- Joins motor, brake and 100 to 1 reducer in a robot joint. 3,000 rpm, 2 N m at peak.
- Datum: axis; z = 0 at the rear face of the front bearing, plus toward the reducer.
- Front bearing 25 × 37 × 7, clearance C3, z 0 to 7: locates the shaft.
- Rear bearing 15 × 24 × 5, z −32 to −27: floats.
- Reducer cam: face at z 8.3, spigot Ø15 × 1.5, four M2.5 screws on Ø19.5, true to the front bearing within 0.015.
- Motor ring, bore 40, z −25 to −3, bonded.
- Brake hub from z −32 to −40.5: bore 15, flats 13.66 apart behind z −34.
- Encoder hub, bore 15, z −41 to −51.7, needs flats for two set screws.
- A Ø10 tube runs through. Around it sit a bearing 10 × 15 × 4 at z 2.8 to 6.8 and a lip seal 10 × 14 × 3 at z −0.7 to 2.3.
- Needed: 3,000 a year.

Through a 100 to 1 reducer, the shaft's inertia counts 10,000 times at the joint. Its Ø40 drum comes to about 0.15 kg m² there in aluminium, and would be 0.43 in steel. I choose 7075 over a softer alloy because the cam's M2.5 threads have only 1.0 mm of metal toward the bore and 1.5 mm toward the journal.

It is turned from bar. The front journal is Ø25.01 for a press fit against a Ø28 shoulder, and the C3 bearing has the clearance to give up. The rear journal is Ø14.99, so that bearing can slide. A Ø42 collar stops the motor ring on its Ø39.95 seat.

The bore steps from 15 to 14 to 11 mm. The Ø15 part takes both the tube's bearing and the cam's spigot, so the two share one axis. The Ø11 part clears the tube by 0.5 mm all round. Two flats, 13.6 mm apart, run from the brake to the end and serve both hubs.

CAD program (build123d, mm):

```python
"""Large rotor shaft. The brief's z = 0, the rear face of the front bearing, is z = -38 here; plus is toward the reducer in both."""

import functools
import math
from types import SimpleNamespace
from build123d import *

DOWN = (Align.CENTER, Align.CENTER, Align.MAX)
PITCH = {1.6: 0.35, 2.5: 0.45, 3: 0.5, 4: 0.7, 5: 0.8, 6: 1}
PILOT = 0.01
BOND = 0.05
BEARING_GRIP = 0.01


def chamfered(profile):
    """Corners (diameter, z, chamfer) of a turned section as points (radius, z)."""
    corners, points = [Vector(p[0] / 2, p[1]) for p in profile], []
    for k, (p, here) in enumerate(zip(profile, corners)):
        ways = [(corners[j % len(corners)] - here).normalized() * p[2] for j in (k - 1, k + 1)] if len(p) > 2 else [Vector()]
        points += [((here + way).X, (here + way).Y) for way in ways]
    return points


def half_section(profile):
    with BuildSketch(Plane.XZ) as sketch:
        with BuildLine():
            Polyline(chamfered(profile), close=True)
        make_face()
    return sketch.sketch


def circle_of(count, pcd, z=0.0, start=0.0):
    return [Rot(0, 0, start + 360 * k / count) * Pos(pcd / 2, 0, z) for k in range(count)]


def tapped(places, d, depth):
    """Blind threads; the drill goes two pitches further."""
    with Locations(*places):
        Cylinder(d / 2, depth, align=DOWN, mode=Mode.SUBTRACT)
        Cylinder((d - PITCH[d]) / 2, depth + 2 * PITCH[d], align=DOWN, mode=Mode.SUBTRACT)


COLLAR = 2
PILOT_TOP = 2
SEAT_SCREW_Z = -20
KEY_TURN = 150
CUP_BOSS = 3
FRONT_WALL = 7
SPLINE_PILOT = 67
SEAL_CORD = 1
FRONT_BEARING, REAR_BEARING, TUBE_BEARING, LIP_SEAL = (25, 37, 7), (15, 24, 5), (10, 15, 4), (10, 14, 3)  # 6805, 6802 and 6700, sealed
SHAFT_BORE = 11
CAM_SPIGOT = 1.5
CAM_PCD = 19.5
CAM_THREAD = 5
SHAFT_FLATS = 13.6
TUBE_STOP = 1
SHIELD = 3
SHIELD_SPIGOT = 1.5
WAVE_SPRING = 0.5
BRAKE_W = 10
STANDOFF = 10
MAGNET = (17, 28, 4)
MAGNET_AT = 14.2
PIN_CAP, PIN_ROOM = 1, 0.3  # for pins elsewhere in the joint; the shaft doesn't use them


def module(**sizes):
    s = SimpleNamespace(**{"face": 0, "hub": 0.7, "neck_end": -COLLAR, "screw_z": SEAT_SCREW_Z, "ring_pcd": sizes["pcd"]} | sizes)
    s.key_angle = s.clock + KEY_TURN
    s.web += s.face
    s.cup_z = s.face - s.bearing_w - s.hub
    s.clamp_z = s.cup_z - CUP_BOSS - s.clamp
    s.pin_z = s.web - PIN_CAP - PIN_ROOM - s.pin[1]
    s.spline_z = s.cup_z - s.cup
    s.motor_z = s.spline_z - s.spline_w
    s.cam_z = s.motor_z + 0.3
    s.tube_bearing_z = s.cam_z - CAM_SPIGOT - TUBE_BEARING[2]
    s.lip_seal_z = s.tube_bearing_z - 0.5 - LIP_SEAL[2]
    s.winding_z = s.motor_z - FRONT_WALL - 1
    s.stack_z = s.winding_z - (s.stator_w - s.stack) / 2
    s.shield_z = s.winding_z - s.stator_w - 1 - SHIELD_SPIGOT
    s.brake_z = s.shield_z - SHIELD
    s.rear_bearing_z = s.brake_z + 1 + WAVE_SPRING
    s.magnet_z = s.brake_z - MAGNET_AT
    s.board_z = s.brake_z - BRAKE_W - STANDOFF
    s.tube_z = s.face + PILOT_TOP - TUBE_STOP
    s.tube = math.ceil(s.tube_z - s.board_z)
    s.liner = s.tube + s.web - s.tube_z
    s.seal_bore = SPLINE_PILOT if s.face else s.spline_d - 2 * SEAL_CORD
    s.shield_pcd = (s.barrel + 0.6 + s.stator_d) / 2
    return s


LARGE = module(name="Large", frame=25, series="cup", neck=91, body=86, barrel=79.4, radials=12, clock=15, neck_end=-9.5, screw_z=-15.5,
               face=18, hub=4.2, bearing_d=68, bearing_w=12, race=50, ring_pcd=60, pilot=42, static_kn=9,
               spline_d=85, spline_w=10, pcd=75, bolts=12, bolt=30, bolt_z=-4.5, pitch_d=63.5, cup=21.8, boss=40, boss_pcd=30, boss_bolts=8, boss_bolt=5,
               web=8, boss_bolt_length=35, clamp=5, pin=(4, 32), pin_pcd=32, pin_gaps=(0, 3, 5), bridge_spacer=15,
               stator_d=70, stack=18, stator_w=28, gap_d=51, rotor_bore=40, lead_r=28, gauge=16, amps=15, cooled=True, brake_d=56,
               motor_nm=1.25, brake_nm=1.0, gear_nm=67, rated=81, peak=130, grams=(125, 84, 126, 161, 110, 112, 145, 205, 125))
MEDIUM = module(name="Medium", frame=17, series="high-torque cup", neck=76, body=70, barrel=69.4, radials=6, clock=15, bearing_d=62, bearing_w=10, race=42, pilot=28, static_kn=7.5,
                spline_d=60, spline_w=6.5, pcd=54, bolts=12, bolt=40, bolt_z=-4.5, pitch_d=43.2, cup=21.4, boss=27.2, boss_pcd=19, boss_bolts=6, boss_bolt=5,
                web=9, boss_bolt_length=30, clamp=5, pin=(3, 26), pin_pcd=22, pin_gaps=(0, 2, 3), bridge_spacer=20,
                stator_d=60, stack=14, stator_w=23, gap_d=43, rotor_bore=33, lead_r=24.5, gauge=18, amps=8.3, cooled=False, brake_d=52,
                motor_nm=0.7, brake_nm=0.6, gear_nm=31, rated=45, peak=70, grams=(70, 32, 45, 95, 80, 69, 110, 100, 105))
SMALL = module(name="Small", frame=14, series="cup", neck=67, body=61, barrel=60.4, radials=6, clock=45, bearing_d=55, bearing_w=10, race=33, pilot=24, static_kn=6,
               spline_d=50, spline_w=6, pcd=44, bolts=6, bolt=35, bolt_z=-5.5, pitch_d=35.6, cup=18.5, boss=23, boss_pcd=17, boss_bolts=6, boss_bolt=3,
               web=5.5, boss_bolt_length=25, clamp=4, pin=(3, 24), pin_pcd=17.5, pin_gaps=(0, 2, 3),
               stator_d=50, stack=8, stator_w=16, gap_d=35, rotor_bore=26, lead_r=19.5, gauge=22, amps=2.3, cooled=False, brake_d=50,
               motor_nm=0.25, brake_nm=0.3, gear_nm=7.8, rated=11, peak=28, grams=(42, 19, 27, 40, 43, 33, 100, 68, 85))


def rotor_shaft_profile(s):
    nose, front, rear = s.cam_z, s.stack_z + 2, s.stack_z - s.stack - 2
    shoulder, end = s.rear_bearing_z + REAR_BEARING[2], s.magnet_z - MAGNET[2]
    collar = [(28, s.winding_z - 1), (s.rotor_bore + 2, s.winding_z - 1)] if s.rotor_bore > 26 else []
    journal = FRONT_BEARING[0] + BEARING_GRIP
    return [(SHAFT_BORE, s.lip_seal_z), (LIP_SEAL[1], s.lip_seal_z), (LIP_SEAL[1], s.tube_bearing_z), (TUBE_BEARING[1], s.tube_bearing_z), (TUBE_BEARING[1], nose, 0.3),
            (journal, nose, 0.4), (journal, s.winding_z),
            (28, s.winding_z), *collar, (s.rotor_bore + 2, front), (s.rotor_bore - BOND, front), (s.rotor_bore - BOND, rear, 0.5), (17.5, rear), (17.5, shoulder),
            (REAR_BEARING[0] - PILOT, shoulder), (REAR_BEARING[0] - PILOT, end, 0.5), (SHAFT_BORE, end)]


@functools.cache
def make_rotor_shaft(frame):
    s = SIZES[frame]
    with BuildPart() as shaft:
        revolve(half_section(rotor_shaft_profile(s)), Axis.Z)
        tapped(circle_of(4, CAM_PCD, s.cam_z), 2.5, CAM_THREAD)
        with Locations(*circle_of(2, SHAFT_FLATS + 4, s.brake_z)):  # two flats drive the brake's disc and the magnet's hub
            Box(4, 20, 20, align=DOWN, mode=Mode.SUBTRACT)
    return shaft.part


SIZES = {s.frame: s for s in (LARGE, MEDIUM, SMALL)}

result = make_rotor_shaft(LARGE.frame)
```
